Two toothed belts run inside a robot's forearm. A fitter reaches them through a window in its side, to put them on and to gauge their tension. Design the cover for that window.

- Window: 52 × 270 mm, upright.
- Round it lies a faced frame of cast aluminium, 84 × 310 mm outside. Threads for the cover can be cut anywhere in the frame, up to M5.
- Wet aluminium chips and coolant hit the outside. Sealing paste goes between cover and frame.
- No load but spray and knocks.
- The cover comes off at each belt service and must go back without adjustment.
- 150 a year.

The cover only keeps spray out, so a flat sheet will do: 3 mm S235, laser-cut and painted. It covers the whole frame, 84 × 310 mm, with 12 mm corners, and the paste seals on a band 16 mm wide along the sides and 20 mm at the ends.

The long sides decide the screws. With four at the corners, 280 mm of edge would lie free between two of them and could lift off the paste. A third pair at mid-height halves that to 140 mm.

The six 5.5 mm holes for M5 stand at ±34 mm across, in the middle of the 16 mm band. The 8.5 mm heads then stay clear of the window and of the cover's edge. The pattern is symmetrical, so the cover can't be put on the wrong way up.

The part in CadQuery (millimetres):

```python
"""Belt hatch."""

import cadquery as cq

CLEARANCE = {3: 3.4, 4: 4.5, 5: 5.5, 6: 6.6, 8: 9, 10: 11, 12: 13.5, 16: 17.5, 20: 22}
LID = 3
BELT_HATCH_SIZE = (84, 310)
BELT_HATCH_BOLTS = [(x, y) for x in (-34, 34) for y in (-140, 0, 140)]

result = (
    cq.Workplane("XY")
    .rect(*BELT_HATCH_SIZE)
    .extrude(LID)
    .edges("|Z")
    .fillet(12)
    .faces(">Z")
    .workplane(origin=(0, 0, LID))
    .pushPoints(BELT_HATCH_BOLTS)
    .hole(CLEARANCE[5])
)
```
